This is the standing outer member of a telescopic mast on an indoor robot. It sits in a base recess of 90.6 mm bore and is topped 462 mm higher by a cap with an 86.4 mm spigot; base and cap both have 3.1 mm holes on radius 42 at 30, 150, 210 and 330° for 2.9 mm tapping screws that reach 9 mm into it. Inside it a foot 86.1 mm across slides up 393.5 mm, guided by 90° vee shoes that need round rails of 5.4 mm on radius 42 at 30, 150 and 210°. The spigot and the foot are notched at all four screw angles, 6.6 mm wide and in to radius 38.7 at least. A clamp grips it 68 to 82 mm above its lower end, where 50 N sideways at the raised camera makes 80 N m; 100 are needed a year.

Screws at both ends and rails along the whole length fall on the same radius and angles, so one feature can do both jobs. I extrude the tube in 6063-T6 with four screw ports inside. Each is 5.4 mm round outside for the vee shoes, with a 2.3 mm bore that a 2.9 mm tapping screw cuts its own thread in. A 1.2 mm slit toward the axis keeps the port open, so the die needs no thin core pin.

The outside is 90 mm and the wall 1.5 mm. The section modulus is about π · 44.25² · 1.5 = 9,200 mm³, so 80 N m makes about 9 MPa; the wall is as thin as I want to clamp, not as thin as strength allows. Fillets of 0.5 mm join ports and wall.

After the die, the only work is a saw cut at each end and black anodising, which also gives the shoes a hard track.

CAD program (CadQuery, mm):

```python
"""Fixed tube."""

import math
import cadquery as cq

CASTOR_H = 55
PLATE_T = 5
PLATE_Z = CASTOR_H
PLATE_TOP = PLATE_Z + PLATE_T
TUBE_R, TUBE_WALL = (45, 38, 31, 24), 1.5
PORT_IN = 3
PORT_R = 2.7
PORT_D = 2.3
PORT_SLIT = 1.2
PORT_AZ = ((30, 150, 210, 330), (60, 120, 240, 300))  # even and odd stages
BASE_FLOOR = 16
FOOT_FLOOR = 17
TUBE_Z = [PLATE_TOP + BASE_FLOOR + k * FOOT_FLOOR for k in range(4)]
TUBE_TOP = (538, 573, 596, 646.5)


def tube_section(k, height):
    """An extrusion with four open screw ports, which also key the next stage."""
    bore_r = TUBE_R[k] - TUBE_WALL
    port_r = TUBE_R[k] - PORT_IN
    slit_l = PORT_R + 0.1

    port = (
        cq.Workplane("XY")
        .moveTo(port_r, 0)
        .circle(PORT_R)
        .circle(PORT_D / 2)
        .extrude(height)
        .moveTo(port_r - slit_l / 2, 0)
        .rect(slit_l, PORT_SLIT)
        .cutBlind(height)
    )

    section = cq.Workplane("XY").circle(TUBE_R[k]).circle(bore_r).extrude(height)
    for az in PORT_AZ[k % 2]:
        section = section.union(port.rotate((0, 0, 0), (0, 0, 1), az))

    return (
        section.edges("|Z")
        .filter(
            lambda e: abs(math.hypot(e.Center().x, e.Center().y) - bore_r) < 0.01
            and abs(e.Center().y) > 1
        )
        .fillet(0.5)
        .clean()
    )


k = 0

result = tube_section(k, TUBE_TOP[k] - TUBE_Z[k])
```
